Four 35 mm joint pins of 42CrMo4 steel on each felling head must neither creep out nor turn in their seats, yet a mechanic has to be able to draw them in the forest with one spanner. This part is fixed to the pin's end for good and lies flat on the outer plate. That plate has one M10 thread, 55 mm from the pin's axis. The pin's end has a chamfer 2 mm wide and deep, and should finish level with the part's outer face. Friction in the joints can try to turn the pin with up to 0.28 kNm. It sits outside, among branches. Make 240 a year.

Turning the pin with 0.28 kNm puts 280 / 0.055 = 5.1 kN on the screw. On the edge of an 8 mm plate that is 5,100 / (10 x 8) = 64 MPa, so 8 mm of S355 is ample. It welds well, but the pin's 42CrMo4 hardens and can crack beside a weld made cold. So heat the pin's end and the flag to 200 to 300 °C first, weld with low-hydrogen filler and let them cool slowly.

The flag is laser cut as a tapered tab: a 60 mm head round the pin and a 26 mm end round the screw, joined by straight edges that branches slide along. The pin's hole is 35.3 mm, which lets the pin slip in before welding. The pin's chamfer then forms the groove for the weld, with 12 mm of plate round it.

The screw hole is 11 mm, so small errors in the angle of the weld don't matter. One M10 screw out, and the flag serves as the handle for twisting and drawing the pin.

The part in OpenSCAD (millimetres):

```openscad
// Post flag.

$fn = 96;

SLIP = 0.3;  // on the cut hole for the pin that is welded in
POST_PIN = 35;
POST_FLAG = [60, 55, 8, 10];  // head, arm, thickness, screw
CLEAR = [[3, 3.4], [5, 5.5], [6, 6.6], [8, 9], [10, 11], [12, 13.5], [16, 17.5]];

module flag(d, head, arm, t, screw) {
    linear_extrude(height = t, center = true)
        difference() {
            hull() {
                circle(d = head);
                translate([arm, 0]) circle(r = screw + 3);
            }
            circle(d = d + SLIP);
            translate([arm, 0]) circle(d = lookup(screw, CLEAR));
        }
}

flag(POST_PIN, POST_FLAG[0], POST_FLAG[1], POST_FLAG[2], POST_FLAG[3]);
```
